Two of these, back to back, join the head of a camera column to its foot and enclose the lift actuator; that makes 80 a year. Both ends are hexagons 66 mm across flats: taking the foot's shoulder as zero, the foot has an M4 thread in each face at 12 mm (centred front and back, 7 mm off centre toward them elsewhere), and the head starts at 516 mm, has M4 threads in its front and back faces at 524 and 536 mm, and widens at 551 mm. On the left and right, 16 mm guide rods run 48 mm from the axis, and the 19 mm wide arms that tie their lower ends together, round the actuator, travel up and down with the lift through the column's sides, so those must stay open; the lift pushes the ends apart with 300 N, and the 2.4 kg foot swings below.

A flat strip would let the foot sway, while a closed tube would block the lift's arms. Each shell is therefore a 2 mm 5052 strip, 543 mm long, with two bends, so that it wraps one full face of the hexagon and part of the next two. The folded sides give it 24 mm of depth for stiffness.

The pair stops 22 mm apart on each side. The 19 mm arms pass with 1.5 mm to spare on each edge, and the corners that would have all but touched the guide rods are gone.

Three screws hold it to the foot and two to the head. Rows of 8 and 6 mm holes run up the faces. Across one row about 141 mm² of metal remains, so half of the 300 N gives only 1 MPa. Laser cutting and bending need no special tool for 80 a year, and the shell is painted black.

The model, in CadQuery:

```python
"""Column shell."""

import math
import cadquery as cq

COLUMN_AF = 66
SHELL_T = 2
SHELL_R = 2
SHELL_GAP = 11
COLUMN_Z = 300
FOOT_SHOULDER = 42
SHELL_Z, SHELL_TOP, SHELL_HOLES = COLUMN_Z + FOOT_SHOULDER, 885, (8, 6)
FOOT_SCREW_Z, HEAD_SCREW_Z = 354, (866, 878)
CLEAR = {2.5: 2.9, 3: 3.4, 4: 4.5, 5: 5.5, 6: 6.6, 8: 9, 10: 10.5}


def facet(a, b):
    """The middle of the side from a to b of an anticlockwise outline; its normal looks out, its y up."""
    dx, dy = b[0] - a[0], b[1] - a[1]
    middle = ((a[0] + b[0]) / 2, (a[1] + b[1]) / 2, 0)
    return cq.Workplane(cq.Plane(origin=middle, xDir=(dx, dy, 0), normal=(dy, -dx, 0)))


def above(z, heights):
    return [(0, h + z) for h in heights]


SHELL_FRONT = COLUMN_AF / 2 + SHELL_T
SHELL_FACE = 2 * SHELL_FRONT / math.sqrt(3)
SHELL_EDGE = (SHELL_FACE / 2 + (SHELL_FRONT - SHELL_GAP - 1) / math.sqrt(3), -SHELL_GAP - 1)
SHELL_LINE = [(-SHELL_EDGE[0], SHELL_EDGE[1]), (-SHELL_FACE / 2, -SHELL_FRONT), (SHELL_FACE / 2, -SHELL_FRONT), SHELL_EDGE]
SHELL_INSIDE = [
    (SHELL_EDGE[0] - SHELL_T * math.sqrt(3) / 2, SHELL_EDGE[1] + SHELL_T / 2),
    (SHELL_FACE / 2 - SHELL_T / math.sqrt(3), -SHELL_FRONT + SHELL_T),
]
SHELL_INSIDE += [(-x, y) for x, y in reversed(SHELL_INSIDE)]
SHELL_FACETS = [facet(a, b) for a, b in zip(SHELL_LINE, SHELL_LINE[1:])]
SHELL_FACE_HOLES = [COLUMN_Z + 80 + 60 * k for k in range(8)]

# the bent sheet, its inner bends rounded first
shell = (
    cq.Workplane("XY")
    .polyline(SHELL_LINE + SHELL_INSIDE)
    .close()
    .extrude(SHELL_TOP - SHELL_Z)
    .faces("|Y")
    .faces(">Y")
    .edges("|Z")
    .fillet(SHELL_R)
    .faces("<Y")
    .edges("|Z")
    .fillet(SHELL_R + SHELL_T)
)

for k, side in enumerate(SHELL_FACETS):
    screws = [FOOT_SCREW_Z, *HEAD_SCREW_Z] if k == 1 else [FOOT_SCREW_Z]
    shell = (
        shell.copyWorkplane(side)
        .pushPoints(above(-SHELL_Z, screws))
        .hole(CLEAR[4], SHELL_T)
        .copyWorkplane(side)
        .pushPoints(above(-SHELL_Z, SHELL_FACE_HOLES))
        .hole(SHELL_HOLES[k != 1], SHELL_T)
    )

result = shell
```
